Each of the five cords in a wrist-driven prosthetic hand needs a carriage that a screw draws along a lane, to set the cord's length.

The lane is 46 mm long and 4.9 mm square inside, under a lid that comes off. Zero is the face of the thrust wall at its elbow end. An M2.5 screw comes through that wall, 2.45 mm above the lane's floor, and its tip always stands at 22 mm. The 1 mm braided cord leaves through the lane's other end on the same axis. It must be knotted in the carriage while that lies in the open lane.

The carriage travels 18 mm in all, and pulls with up to 166 N. It must not turn with the screw. Sweat gets in. 750 a year.

The lane less the travel leaves 28 mm, so the slider is a long square nut, 4.5 × 4.5 × 28 mm. Its flats stop it from turning, with 0.2 mm of play a side.

At the hand end of its travel the slider starts at 18 mm and the screw's tip stands at 22 mm. The M2.5 thread therefore lies in the first 4 mm, where it is always fully engaged. Behind it a pocket 22 mm long and 2.8 mm wide, open to the lid, takes the tip. With the cord fully taken up the tip is 22 mm into the slider, and 4 mm are left for the knot. The cord leaves by a 1.3 mm eye, countersunk at its outer end. The knot bears on the eye's inner edge with up to 166 N, and a sharp edge there can cut the cord. So this edge is countersunk too, to 1.9 mm, with a 2 mm tool through the thread's hole before tapping, and polished.

Beside the pocket 9.9 mm² remain. At 166 N that is 17 MPa, or about 27 with the offset pull. Aluminium 6061-T6 bears this easily, and takes a thread in a block this small. It is sawn from square bar, milled, drilled, tapped, and anodised against sweat.

The part in FreeCAD (millimetres):

```python
"""Tensioner slider. A long square nut; the screw's tip and the cord's knot lie in its pocket, which faces the lid.

The origin is on the screw's axis, at the slider's elbow end, which stands 0 to 18 mm from the thrust wall: z toward the hand, x toward the lid.
"""

import FreeCAD as App
import Part
from FreeCAD import Vector

M25 = 2.5
SLIDER = 4.5
SLIDER_LENGTH = 28
SLIDER_NUT = 4
POCKET_LENGTH, POCKET_WIDTH, POCKET_DEPTH, EYE_D, EYE_MOUTH = 22, 2.8, 3.7, 1.3, 2.3
EYE_SEAT, EYE_TOOL = 1.9, 2  # the countersink under the knot, and the tool that cuts it through the thread's hole

slider = Part.makeBox(SLIDER, SLIDER, SLIDER_LENGTH, Vector(-SLIDER / 2, -SLIDER / 2, 0))

floor = SLIDER / 2 - POCKET_DEPTH
r = POCKET_WIDTH / 2
low, high = SLIDER_NUT, SLIDER_NUT + POCKET_LENGTH
a, b = Vector(floor, r, low + r), Vector(floor, r, high - r)
c, d = Vector(floor, -r, high - r), Vector(floor, -r, low + r)
outline = Part.Wire([
    Part.LineSegment(a, b).toShape(),
    Part.Arc(b, Vector(floor, 0, high), c).toShape(),
    Part.LineSegment(c, d).toShape(),
    Part.Arc(d, Vector(floor, 0, low), a).toShape(),
])
slider = slider.cut(Part.Face(outline).extrude(Vector(POCKET_DEPTH, 0, 0)))

slider = slider.cut(Part.makeCylinder(M25 / 2, SLIDER_LENGTH / 2))

eye = Part.makeCylinder(EYE_D / 2, SLIDER_LENGTH)
mouth = Part.makeCone(0, EYE_MOUTH / 2, EYE_MOUTH / 2, Vector(0, 0, SLIDER_LENGTH - EYE_MOUTH / 2))
slider = slider.cut(eye).cut(mouth)

# The knot's countersink, to be polished. The tool's side also cuts into the pocket's round end.
shoulder = SLIDER_NUT + POCKET_LENGTH - (EYE_TOOL - EYE_SEAT) / 2
tool = Part.makeCylinder(EYE_TOOL / 2, 2, Vector(0, 0, shoulder - 2))
tool = tool.fuse(Part.makeCone(EYE_TOOL / 2, 0, EYE_TOOL / 2, Vector(0, 0, shoulder)))
slider = slider.cut(tool)

result = slider
Part.show(result)
```
